A hatch in the robot's forearm gives access to the wiring beside the elbow. Its cover must also let two cables out to the elbow motor.

From the middle of the hatch: the opening is 96 by 44 with R10 corners, in a flat milled face, and there are six M4 threads at x = −55, 0 and 55, y = ±29. The power cable leaves through an M20 gland, 24 across flats, and the encoder cable through an M16 gland, 19 across flats. Both glands split open, have 8 mm of thread, and are held by two-part 3 mm lock nuts from inside. The cables come with angled plugs already on, which pass a hole sideways if it is wider than 18.6 for power and 15.9 for the encoder.

No load to speak of, but it comes off at service and sees oil mist. 300 a year.

With plugs already on the cables, the holes matter most. Clearance holes for the gland threads, 20.2 and 16.2 mm, also let the plugs through sideways with 1.6 and 0.3 to spare; the split glands then close round the cables.

The holes are 34 mm apart on the middle line. Both nuts then lie inside the 44 mm opening, with about 9 mm between their corners.

The sheet is 5052-H32, 2.5 mm thick. With the 3 mm nut that uses 5.5 of the 8 mm of thread, and it stays flat between screws 55 mm apart. At 124 by 72 it laps the opening by 14 mm all round, which leaves room for the six 4.5 mm screw holes. Laser cutting makes every feature in one pass. The cover is tumbled to take off sharp edges, then powder coated with both gland holes masked: a coat of 0.08 mm on the wall would take 0.16 of the encoder plug's 0.3 mm.

CAD program (CadQuery, mm):

```python
"""Elbow cover."""

import cadquery as cq

CLEAR = {3: 3.4, 4: 4.5, 5: 5.5, 6: 6.6, 8: 9, 10: 11}
LID_L = 124
LID_H = 72
LID_T = 2.5
LID_R = 8
LID_HOLES = [(x, z) for x in (-55, 0, 55) for z in (-29, 29)]
LID_GLANDS = [(-17, 20), (17, 16)]  # x, thread

sheet = (
    cq.Workplane("XY")
    .rect(LID_L, LID_H)
    .extrude(LID_T)
    .edges("|Z")
    .fillet(LID_R)
)

lid_cuts = (
    cq.Workplane("XY")
    .pushPoints(LID_HOLES)
    .circle(CLEAR[4] / 2)
    .extrude(LID_T)
)
sheet = sheet.cut(lid_cuts)

for x, thread in LID_GLANDS:
    sheet = sheet.cut(
        cq.Workplane("XY").center(x, 0).circle((thread + 0.2) / 2).extrude(LID_T)
    )

result = sheet
```
